Two shafts of 12 mm cross at a right angle in a robot's wrist, and a pair of equal gears joins them one to one; this part is either of the pair. Each gear's back rests on a spacer 23 mm from the point where the shafts meet. A larger bevel pair shares that point, and its teeth begin 23.9 mm out along its shafts, so the small pair has to work inside it. The peak torque is 7.3 Nm in both directions, in grease. Play in this mesh turns the welding torch, so it must stay near 0.03 mm; the spacers can be picked to suit. Each shaft has a seat for a 4 mm key, 8 mm long; the seat is 2.2 mm deep, so the key stands 1.8 mm out of the shaft. That makes 2,000 gears a year.

Equal speeds at a right angle make it a mitre pair, so one part serves both shafts. With 17 teeth of module 2 the gear is 36.8 mm across the tips and ends 23 mm from the apex, inside the larger pair.

The teeth are 7 mm long. At their mean radius of 14.5 mm, 7.3 Nm gives 503 N, or about 140 MPa at the root, which is easy for case-hardened 16MnCr5. The blank is turned and broached, and the straight teeth are milled one by one. Each is 0.015 mm thin, so a pair starts with 0.03 mm of play; lapping and shims then set the mesh.

The bore is 11.985 mm, a light press on the shaft, so the gear can't rock on its key. Above the keyway, more than 2 mm of metal stays under the inner ends of the teeth, and a 25 mm hub gives the spacer a broad face.

The part in FreeCAD (millimetres):

```python
"""Small bevel."""

import math
import FreeCAD as App
import Part
from FreeCAD import Vector


def polar(radius, angle, about=(0, 0)):
    return about[0] + radius * math.cos(math.radians(angle)), about[1] + radius * math.sin(math.radians(angle))


LEAD_IN = 0.5
BEVEL_BACKLASH = 0.015  # off each tooth; bevel gears are lapped in pairs and shimmed
PINION_FIT = 0.015
KEYS = {4: (4, 8, 2.2)}  # DIN 6885 A, by width: height, length, depth in the shaft (size 4 sits 0.3 high, as it also serves a thin-walled hollow shaft elsewhere in the robot)
BEVEL_MODULE, BEVEL_ROOT, SMALL_BEVEL = 2, 1.3, 17
BEVEL_FACE = {SMALL_BEVEL: 7}
SMALL_BEVEL_BACK = 23

X, Y, Z = Vector(1, 0, 0), Vector(0, 1, 0), Vector(0, 0, 1)


def figure(*corners):
    """A closed figure through corners (x, y, z)."""
    points = [Vector(*corner) for corner in corners]
    return Part.Face(Part.makePolygon(points + points[:1]))


def turned(*corners):
    """Revolves a half section, drawn in X and Z, about the Z axis."""
    return figure(*[(x, 0, z) for x, z in corners]).revolve(Vector(), Z, 360)


def keyway_top(width, diameter):
    return diameter / 2 + KEYS[width][0] - KEYS[width][2] + 0.2


def keyed_bore(diameter, width, start, end):
    r = diameter / 2
    bore = turned((0, start), (r + LEAD_IN, start), (r, start + LEAD_IN),
                  (r, end - LEAD_IN), (r + LEAD_IN, end), (0, end))
    keyway = Part.makeBox(keyway_top(width, diameter), width, end - start, Vector(0, -width / 2, start))
    return [bore, keyway]


def on_cone(distance, height):
    """Radius and depth of a point of a mitre gear, from its distance along the pitch cone and its height over it."""
    return (distance + height) / math.sqrt(2), (distance - height) / math.sqrt(2)


def cone_distance(count):
    return BEVEL_MODULE * count / math.sqrt(2)


def bevel_flank(count, side):
    """A flank of the tooth gap on +X is a circular arc run along the pitch line: the placement of that cylinder's axis, and its radius."""
    mean, pressure = cone_distance(count) - BEVEL_FACE[count] / 2, math.radians(20)
    radius = mean * math.sin(pressure)
    half_gap = 90 / count + math.degrees(BEVEL_BACKLASH / (BEVEL_MODULE * count))
    r, z = on_cone(mean, -radius * math.sin(pressure))
    turn = App.Placement(Vector(), App.Rotation(Z, side * half_gap))
    axis = App.Placement(Vector(r, side * radius * math.cos(pressure), z),
                         App.Rotation(Y, 45) * App.Rotation(Z, 180))
    return turn * axis, radius


count = SMALL_BEVEL
back = SMALL_BEVEL_BACK
diameter = 12
hub = 25

cone = cone_distance(count)
inner = 1 - BEVEL_FACE[count] / cone
tip, root, heel = (on_cone(cone, share * BEVEL_MODULE) for share in (1, -BEVEL_ROOT, -2.2))
toe, toe_root = ((r * inner, z * inner) for r, z in (tip, on_cone(cone, -1.5 * BEVEL_MODULE)))

# one tooth gap, on +X
gap = figure((0, -5, 0), (2 * root[0], -5, 0), (2 * root[0], -5, 2 * root[1])).extrude(Vector(0, 10, 0))
wedge = figure((0, 0, 0), (*polar(2 * cone, -165 / count), 0), (*polar(2 * cone, 165 / count), 0))
gap = gap.common(wedge.extrude(Vector(0, 0, back)))
for side in (1, -1):
    on, radius = bevel_flank(count, side)
    flank = Part.makeCylinder(radius, 4 * cone, Vector(0, 0, -2 * cone))
    gap = gap.cut(flank.transformed(on.toMatrix()))
stretch = Part.makeBox(20, 20, BEVEL_FACE[count] + 2, Vector(-10, -10, cone - BEVEL_FACE[count] - 1))
gap = gap.common(stretch.rotated(Vector(), Y, 45))

# the blank's half section lies on -X, so that its seam runs through a tooth gap
section = [(0, toe_root[1]), toe_root, toe, tip, heel, (hub / 2, heel[1]), (hub / 2, back), (0, back)]
gear = turned(*[(-r, z) for r, z in section])
gear = gear.cut([gap.rotated(Vector(), Z, (k + 0.5) * 360 / count) for k in range(count)])
for tool in keyed_bore(diameter - PINION_FIT, 4, toe_root[1], back):
    gear = gear.cut(tool)

result = gear.removeSplitter()
Part.show(result)
```
